- Leads four wires out through the wall of a motor's cast end bell and protects them from its edges.
- Datum: the motor's axis, and the stator face that closes the notch; depth is measured from that face.
- Notch in the wall: 10 mm deep, 11 mm wide at 25.6 mm from the axis and 9 mm wide at the outside, 28.2 mm from it. Its sides close in by 1.5° towards the floor.
- Wires: 1.55 mm each, 3.7 mm as a bundle. They arrive at a depth of 7.65 mm at the notch's inner end and should leave at about half the bell's 11.5 mm height.
- A tug is taken by a tie further in; this part only has to stay put.
- May stand out from the wall by 3 mm.
- Indoors, dusty, up to 80 °C. 10,000 a year.

The part has to squeeze the wires and bear 80 °C, so it is NBR, pressed in a mould. The body repeats the notch's dovetail, 11 mm inside and 9 mm outside, so a pull outward wedges it. Its sides are straight while the notch closes in, so the rubber is squeezed by about 0.26 mm a side at the floor and doesn't rattle.

The bore is Ø3.2 for a 3.7 mm bundle, which grips the wires without sealing between them. It slants by 25°: over the 4.1 mm from the inner end to the outer face it shifts 1.9 mm, from a depth of 7.65 to 5.7 mm, which is half the bell's height. A level bore at that height would make the wires step 1.9 mm sideways at its mouth.

A collar of 12 × 10.5 mm, 1.5 mm thick, covers the notch's edges outside. The part is moulded lying on its side, with a side core that draws straight out along the slanted bore.

The part in CadQuery (millimetres):

```python
"""Grommet. The motor's axis is x = y = 0; z = 0 lies on the stator's face, and z is the depth in the notch. The wires leave towards -x."""

import cadquery as cq

FRAME = 56.4
REAR_H = 11.5
LEAD_NOTCH_IN, LEAD_NOTCH_OUT, LEAD_NOTCH_H = 11, 9, 10
YOKE = 25.6
LINER = 0.85
COIL_BUILD = 4.65
GROMMET_W, GROMMET_H, GROMMET_T = 12, 10.5, 1.5
BUNDLE_D = 3.7
LEAD_GRIP = 0.5
LEAD_RISE = 25
LACING_T = 0.3
Z_COIL = REAR_H - LINER - COIL_BUILD
Z_LEADS = Z_COIL - LACING_T - BUNDLE_D / 2


def lead_notch():
    """A dovetail through the bell's wall, which keeps the grommet from being pulled out."""
    return (
        cq.Workplane("XY")
        .polyline([
            (-FRAME / 2, LEAD_NOTCH_OUT / 2),
            (-FRAME / 2, -LEAD_NOTCH_OUT / 2),
            (-YOKE, -LEAD_NOTCH_IN / 2),
            (-YOKE, LEAD_NOTCH_IN / 2),
        ])
        .close()
    )


def lead_bore():
    """The wires' slanted way through; outward it nears the stator's face."""
    return (
        cq.Workplane("XY", origin=(-YOKE, 0, REAR_H - Z_LEADS))
        .transformed(rotate=(0, 90 - LEAD_RISE, 0))
        .circle((BUNDLE_D - LEAD_GRIP) / 2)
        .extrude(GROMMET_W / 2, both=True)
    )


collar = (
    cq.Workplane("YZ", origin=(-FRAME / 2, 0, 0))
    .center(0, GROMMET_H / 2)
    .rect(GROMMET_W, GROMMET_H)
    .extrude(-GROMMET_T)
    .edges("|X").edges(">Z")
    .fillet(2)
)

grommet = lead_notch().extrude(LEAD_NOTCH_H).union(collar).cut(lead_bore())

result = grommet
```
